- Ends the removable front arm of a drone's rotor boom and plugs it into the boom.
- Datum: the seat on the boom's collar; forward is positive.
- Behind the seat: a collar bore of 23 mm for 10 mm, then a carbon tube of 23 mm bore, free to -35.6 mm. The ferrule must slide in and out by hand.
- Ahead: the arm, a carbon tube of 23 mm bore, starting at 3 mm, for good. A 2.1 mm notch in its upper side takes a 2 mm pin at 6.5 mm.
- A hand nut pulls on a 28 mm shoulder between 0 and 3 mm.
- A 3 mm key at -7.5 mm, to the side, enters the collar's keyway.
- A three-pole plug of 15 x 8 mm with R2 corners, in a plastic holder, and three 3.5 mm leads pass inside.
- Load: 67 N at 278 mm, 18.6 N m.
- 160 pieces yearly.

The arm's whole bending load crosses this piece, and it slides at every trip. Turned 6061, anodised against wear, suits both.

It is a double spigot with a flange between. Both spigots are 22.9 mm in diameter and 35 mm long: one is glued into the arm, the other slides. Over 35 mm, 18.6 N m becomes a couple of at least 530 N, which the tubes' bores can bear. Chamfers of 0.8 mm lead the ends in.

The bore is 19 mm. The plug measures nearly 16 mm across its rounded corners, so its holder keeps about 1.4 mm of wall. The ferrule's own wall is then 1.95 mm, and 18.6 N m gives 30 MPa.

The flange, 28 x 3 mm, is what the nut pulls on. The key sits in a 2.97 mm hole and the clocking pin in one of 1.98 mm, both press fits. Drilling the two holes in one jig ties the rotor's angle to the keyway.

CAD program (OpenSCAD, mm):

```openscad
// Arm ferrule. Z runs forward from the seat, -Y is up and X points to the right.

$fn = 96;

boom_tube_bore = 23;
spigot_d = boom_tube_bore - 0.1;
spigot = 35;
spigot_lead = 0.8;
spigot_bore = 19;
flange_d = 28;
flange = 3;
flange_lead = 0.5;
key_hole = 2.97;
key_z = -7.5;
clock_hole = 1.98;
clock_z = 3.5;

r = spigot_d / 2;
bore = spigot_bore / 2;

difference() {
    rotate_extrude()
        polygon([
            [bore, -spigot],
            [r - spigot_lead, -spigot],
            [r, spigot_lead - spigot],
            [r, 0],
            [flange_d / 2, 0],
            [flange_d / 2, flange - flange_lead],
            [flange_d / 2 - flange_lead, flange],
            [r, flange],
            [r, flange + spigot - spigot_lead],
            [r - spigot_lead, flange + spigot],
            [bore, flange + spigot]
        ]);

    // Key hole, through the +X wall
    translate([0, 0, key_z])
        rotate([0, 90, 0])
            cylinder(d = key_hole, h = 20);

    // Clock hole, through the -Y wall
    translate([0, 0, flange + clock_z])
        rotate([90, 0, 0])
            cylinder(d = clock_hole, h = 20);
}
```
